The mechanic turns the engine on our stand with this lever. It sits on a 16 mm shaft with two flats 12 mm apart, 8.5 mm long, and is clamped endways by an M6 screw with an 18 mm washer. At the other end goes a bought revolving handle with an M10 stud, 16 mm long, and a thin nut behind. Turning a well-hung 300 kg engine takes up to 5.9 N m at the shaft, and the hand should not need more than 100 N. A carelessly hung one takes about 11.3 N m. The gearbox side is 15 mm behind the lever's inner face, so nothing may stick out far that way. Hands will be oily, and the lever gets knocked. Make it for 1,000 stands a year, one each.

With 5.9 N m and 100 N the lever must be at least 59 mm long. I make it 80 mm, which brings the hand force to 74 N. The careless engine needs 141 N, which bends the 20 mm wide arm with only about 14 MPa.

It is flat, so it is laser cut from 9.53 mm S355 plate with no bending or welding. The thickness gives the M10 stud nearly one diameter of thread, and it stands 1 mm proud of the shaft's end, so the screw clamps it.

The boss is 32 mm across, round a 16.3 mm hole with flats 12.3 mm apart; the 0.3 mm lets it slip on. The eye is 28 mm, and 20 mm radii blend both into the arm. The M10 hole is drilled and tapped after cutting. Hole and thread are masked for powder coat.

CAD program (OpenSCAD, mm):

```openscad
// Crank.

$fn = 96;

PLATE_10 = 9.53;
STUB_D = 16;
FLATS = 12;
CRANK_R = 80;
CRANK_W = 20;
CRANK_BOSS = 32;
CRANK_EYE = 28;
CRANK_BLEND = 20;
CRANK_PLAY = 0.3;

module hole() {
    intersection() {
        circle(d = STUB_D + CRANK_PLAY);
        square([2 * STUB_D, FLATS + CRANK_PLAY], center = true);
    }
}

module boss() {
    circle(d = CRANK_BOSS);
}

module arm() {
    translate([0, -CRANK_W / 2])
        square([CRANK_R, CRANK_W]);
}

module eye() {
    translate([CRANK_R, 0])
        circle(d = CRANK_EYE);
}

module crank() {
    linear_extrude(height = PLATE_10)
        difference() {
            offset(r = -CRANK_BLEND)
                offset(delta = CRANK_BLEND) {
                    boss();
                    arm();
                    eye();
                }
            translate([CRANK_R, 0])
                circle(d = 10);  // M10
            hole();
        }
}

crank();
```
